This part hangs a camera gimbal from an aircraft through rubber dampers. Origin on the gimbal's pan axis, y rearward.

- Dampers at (±36,-22) and (±72,82). At each place two sit back to back, one from above and one from below. Each has a 15 mm head and a neck 10 across and 2 long, and the necks must meet inside your part.
- Below, the gimbal's post: 43 across, four M3 on a 34.5 circle at 45 degrees. A slip ring's flange, 24 across, lies on the post's top in your part's plane.
- A motor lead passes at (-17.2,0) in a bush for a 7 mm hole.
- A circuit board hangs below on M3 spacers at (±25,32) and (±25,78).

The hung mass is up to 3.5 kg, and the aircraft leans 35 degrees. Dry outdoor use, 150 a year.

The dampers fix the thickness: two necks of 2 mm meet in the hole, so the plate is 4 mm. In 6061-T6 that is also stiff enough to leave the springing to the rubber. It is laser cut and anodised, and the lead's 7 mm hole is drilled.

The damper holes are 10 mm, and the heads bear on both faces around them. In the middle, a 24.6 mm opening clears the slip ring's flange, with the post's four screws around it.

From the post, two wings spread to the rear dampers, 160 mm across overall. A bar about 13 wide joins them behind and carries the board's rear screws. The tapering window between wings and bar saves weight where nothing is fixed. A tab 21 wide also runs forward beside the post, to 65 ahead of the axis.

The model, in CadQuery:

```python
"""Gimbal mount."""

import math
import cadquery as cq

CLEAR = {2: 2.4, 2.5: 2.9, 3: 3.4, 4: 4.5}  # clearance holes
CORNER_R = 2
DAMPER_FRONT, DAMPER_REAR = (36, -22), (72, 82)
DAMPER_NECK = 10
MOUNT_T, MOUNT_TAB = 4, (18, 39, -65)  # thickness; x from, x to, y
MOUNT_WING, MOUNT_WINDOW = [(44, -30), (44, -12), (32, 6), (80, 74), (80, 90), (64, 90), (52, 84)], [(10, 28), (46, 71)]  # the right half
GIMBAL_BOARD_HOLES = (50, 46)
GIMBAL_BOARD_Y = 55
HOUSING_PCD = 34.5
LEAD_HOLE = (-17.2, 6.5)
SLIP_FLANGE = 24
CABLE_HOLE = 7


def polar(r, angle, origin=(0, 0)):
    return (origin[0] + r * math.cos(math.radians(angle)), origin[1] + r * math.sin(math.radians(angle)))


def both_sides(points):
    return [(side * x, y) for x, y in points for side in (-1, 1)]


def grid(size, y=0):
    return [(sx * size[0] / 2, y + sy * size[1] / 2) for sx in (-1, 1) for sy in (-1, 1)]


DAMPERS = both_sides([DAMPER_FRONT, DAMPER_REAR])
HOUSING_SCREWS = [polar(HOUSING_PCD / 2, 45 + 90 * k) for k in range(4)]

left, right, front = MOUNT_TAB
back = MOUNT_WING[0][1]
tab = [(left, back), (left, front), (right, front), (right, back)]  # tab beside the post

mount = (
    cq.Workplane("XY")
    .polyline(MOUNT_WING + [(-x, y) for x, y in MOUNT_WING[::-1]] + tab).close()
    .polyline(MOUNT_WINDOW + [(-x, y) for x, y in MOUNT_WINDOW[::-1]]).close()
    .extrude(MOUNT_T)
)
mount = mount.edges(cq.selectors.NearestToPointSelector((right, front, MOUNT_T / 2))).fillet(17)
mount = (
    mount.edges("|Z")
    .filter(lambda e: e.Center().y > front + 20 or abs(e.Center().x - left) < 1e-4)
    .fillet(CORNER_R)
)
mount = (
    mount.faces(">Z").workplane(origin=(0, 0, 0))
    .pushPoints([(0, 0)]).hole(SLIP_FLANGE + 2 * 0.3)
    .pushPoints(DAMPERS).hole(DAMPER_NECK)
    .pushPoints(HOUSING_SCREWS + grid(GIMBAL_BOARD_HOLES, GIMBAL_BOARD_Y)).hole(CLEAR[3])
    .pushPoints([(LEAD_HOLE[0], 0)]).hole(CABLE_HOLE)
)

result = mount
```
